In the induction motor of a coolant pump, current induced in the rotor's cage produces the torque. Design the cage for a finished stack of steel laminations.

- Stack: 59.3 mm outside, 20 mm bore, 90 mm long. It has 18 closed slots, twisted 15° over the length. Each slot has a section of 44 mm² and lies between radii of 16.1 and 28.9 mm.
- All slots must be filled, and joined electrically at both ends. The motor has two poles.
- Shaft: a 22.6 mm collar meets the stack's lower face.
- Stator winding: from 3 mm beyond each end of the stack, it leaves 62.6 mm free across. Lengthwise, 30 mm is free at either end.
- The rotor turns at 3,450 rpm and is balanced to G2.5, so there must be somewhere to add weight at both ends.
- Output: 10,000 a year.

Twisted, closed slots cannot take ready-made bars. The cage is die cast in aluminium 99.7 with the stack standing in the die, so bars and end rings form one conductor with no joints. A380, the common die-casting alloy, conducts less than half as well: at the same torque, slip and the rotor's heat would more than double.

- **End rings:** 24 mm inside, 58 mm outside and 6.8 mm thick, about 112 mm² in section. In a two-pole motor with 18 bars, a ring carries 1/(2 × sin 10°) = 2.9 times a bar's current. The ring has 2.5 times a bar's 44 mm², so both are loaded nearly alike.
- **Clearance:** the rings pass the shaft's collar with 0.7 mm a side and the winding with 2.3 mm.
- **Pegs:** six on each ring, 7 mm across and 4 mm high, on a 41 mm circle. Washers are riveted on them to balance the rotor in two planes. They taper by 4° so that the die lets go.
- **Length:** pegs included, the cage reaches 10.8 mm beyond each end of the stack.

The part in build123d (millimetres):

```python
"""Rotor cage, die cast into the stack in aluminium 99.7, for its conductivity."""

from functools import cache
from math import cos, radians, sin
from build123d import *

CORE_L = 90
BARS, SKEW, END_RING_T, END_RING_RADII = 18, 15, 6.8, (12, 29)
PEGS, PEG_PCD, PEG_D, PEG_H = 6, 41, 7, 4
BAR_ENDS = [(17, 0.9), (26.3, 2.55)]


def polar(radius, angle):
    return radius * cos(radians(angle)), radius * sin(radians(angle))


def outline(points):
    """A face through corners (u, v) or (u, v, radius)."""
    with BuildSketch() as sketch:
        Polygon(*[p[:2] for p in points], align=None)
        for u, v, radius in (p for p in points if len(p) == 3):
            fillet(sketch.vertices().sort_by_distance((u, v))[0], radius)
    return sketch.sketch


def revolved(points, mode=Mode.ADD):
    """Revolves the half section (r, z) about Z."""
    return revolve(Plane.XZ * outline(points), Axis.Z, mode=mode)


@cache
def rotor_bars():
    (near, small), (far, large) = BAR_ENDS
    with BuildSketch() as bar:
        with BuildLine():
            root, tip = Vector(near, 0) + polar(small, 90 + 180 / BARS), Vector(far, 0) + polar(large, 90 + 180 / BARS)
            mirror(Line(root, tip), Plane.XZ)
            ThreePointArc(root, (near - small, 0), (root.X, -root.Y))
            ThreePointArc(tip, (far + large, 0), (tip.X, -tip.Y))
        make_face()
    skewed = Solid.extrude_linear_with_rotation(bar.face(), (0, 0, 0), (0, 0, CORE_L), SKEW)
    return [Rot(Z=360 / BARS * k) * skewed for k in range(BARS)]


def end_rings():
    """With pegs, on which balancing washers are riveted."""
    inner, outer = END_RING_RADII
    with BuildPart() as rings:
        for near, far in ((0, -END_RING_T), (CORE_L, CORE_L + END_RING_T)):
            revolved([(inner, near), (outer, near), (outer - 0.5, far, 1), (inner + 0.5, far, 1)])
            with BuildSketch(Plane((0, 0, far), x_dir=(1, 0, 0), z_dir=(0, 0, far - near))), PolarLocations(PEG_PCD / 2, PEGS):
                Circle(PEG_D / 2)
            extrude(amount=PEG_H, taper=4)
    return rings.part


with BuildPart() as cage:
    add([end_rings(), *rotor_bars()])

result = cage.part
```
